We need the body that carries the small gears of a model car's differential. It turns at up to 108 rpm about the rear axle, dry.

Datum: the point where all gear axes meet, z along the axle. Two side gears have their backs at z = ±5.9 and hubs 6.4 mm across. Two planets turn on a steel pin, 2 × 16 mm, lying across at z = 0; their backs are 7 mm from the axle. The gears go in from +z. Then a ring-shaped drive gear closes that side: its back is at z = 9.6, with two windows 5.1 mm wide reaching out to 8.45 mm from the axis, and pockets of 9.04 mm radius for your rim, with their floors at z = 7.7. Inside your rim it reaches in to z = 5.95, where it bears the side gear's back. Two fingers on it, 2 mm wide and 7 to 8.1 mm from the axis, reach down to z = 1.05 and hold the ends of the pin down.

The drive pinion's teeth come to about 9.5 mm from the axis. Frame bearings stand at z = ±15. Worst load is 0.52 N m with the wheels blocked. It must close without screws. One per car, 5,000 a year.

All the gears enter from one side, so the cage is a cup. Its outside radius is 9.1 mm, which passes the pinion's teeth by 0.4 mm. I mould it in acetal because it runs dry on the side gear's hub and has to snap shut.

The planets' pin drops into two slots that open toward the lid. At stall each end of it pushes with 0.52 / (2 × 0.0075) = 35 N on about 1 mm of wall, some 19 MPa. Flats inside, 7 mm from the axis, bear the planets' backs.

Two latches, 5 mm wide, are cut free by slits down to z = −1.5. That makes them 11 mm long, so a 0.5 mm barb costs only 1.5 × 1.4 × 0.5 / 11² = 0.9% strain. They catch behind the drive gear with 0.05 mm of play. Between them the rim stands as two halves, whose ends take the torque.

A hub reaches z = −14.9 and runs against the frame bearing with 0.1 mm of play.

CAD program (build123d, mm):

```python
"""Differential cage. The planets' pin lies in two slots that open toward the crown gear."""

from math import radians, tan
from build123d import *

GRID = 15
DRAFT = 0.6  # degrees
PLAY = 0.2
CROWN_FACE = 7.7
CROWN_BACK = 9.6
SIDE_BACK = 5.9
PLANET_BACK = 7
SIDE_SEAT = SIDE_BACK + 0.05
CAGE_R, CAGE_RIM_R, CAGE_ROOM_R, CAGE_FLOOR = 9.1, 8.97, 7.85, 1.8
CAGE_HUB_D, SIDE_HUB_D, DIFF_END = 9.6, 6.4, GRID - PLAY / 2
LATCH_W, LATCH_OUT, LATCH_ROOT, LATCH_SLIT, LATCH_BARB = 5, 8.4, -1.5, 1.1, 0.5
CROSS_PIN_D, CROSS_PIN_L = 2, 16  # ISO 2338 dowel
UP = (Align.CENTER, Align.CENTER, Align.MIN)
CUT = Mode.SUBTRACT


def level(z):
    return Plane.XY.offset(z)


def turned(*outline):
    """A body of revolution about z through points (radius, height)."""
    with BuildPart() as body:
        with BuildSketch(Plane.XZ):
            with BuildLine():
                Polyline(*outline, close=True)
            make_face()
        revolve(axis=Axis.Z)
    return body.part


def journal_bore():
    """The seat of a side gear's hub, drafted like the hub."""
    r, face = (SIDE_HUB_D + PLAY) / 2, SIDE_SEAT
    return turned((0, face), (r + 0.3, face), (r + 0.03, face + 0.3), (r - 0.07, DIFF_END), (0, DIFF_END))


def cage_section(grown=0):
    """The room in the cage: a circle with four flats, two for the planets' backs and two behind the latches."""
    with BuildSketch() as room:
        Circle(CAGE_ROOM_R + grown)
        Rectangle(2 * (PLANET_BACK + grown), 2 * (PLANET_BACK + grown), mode=Mode.INTERSECT)
    return room.sketch


def cage_room(height):
    with BuildPart() as room:
        lean = height * tan(radians(DRAFT))
        loft([level(-SIDE_SEAT) * cage_section(), level(height - SIDE_SEAT) * cage_section(lean)], ruled=True)
    return room.part


floor = -SIDE_SEAT
with BuildPart() as cage:
    add(turned((0, -DIFF_END), (CAGE_HUB_D / 2 - 0.1, -DIFF_END), (CAGE_HUB_D / 2, floor - CAGE_FLOOR), (CAGE_R - 0.05, floor - CAGE_FLOOR),
               (CAGE_R, floor - CAGE_FLOOR / 2), (CAGE_RIM_R, CROWN_FACE), (0, CROWN_FACE)))
    with GridLocations(0, 2 * LATCH_OUT + GRID, 1, 2):
        Box(2 * GRID, GRID, 2 * GRID, mode=CUT)
    with BuildSketch(Plane.YZ):
        catch, barb = CROWN_BACK + 0.05, LATCH_OUT + LATCH_BARB
        Polygon((5, CROWN_FACE), (LATCH_OUT, CROWN_FACE), (LATCH_OUT, catch), (barb, catch),
                (barb, catch + 0.5), (LATCH_OUT - 0.4, catch + 2.2), (5, catch + 2.2), align=None)
        mirror(about=Plane.YZ)
    extrude(amount=LATCH_W / 2, both=True)
    add(cage_room(20), mode=CUT)
    with Locations((0, 0, LATCH_ROOT)):
        with GridLocations(LATCH_W + LATCH_SLIT, 0, 2, 1):
            Box(LATCH_SLIT, 2 * GRID, GRID, align=UP, mode=CUT)
    add(journal_bore(), rotation=(180, 0, 0), mode=CUT)
    seat, length = CROSS_PIN_D + 0.06, CROSS_PIN_L + PLAY
    Cylinder(seat / 2, length, rotation=(0, 90, 0), mode=CUT)
    with BuildSketch():
        Rectangle(length, seat)
    extrude(amount=CROWN_FACE, taper=-DRAFT, mode=CUT)

result = cage.part
```
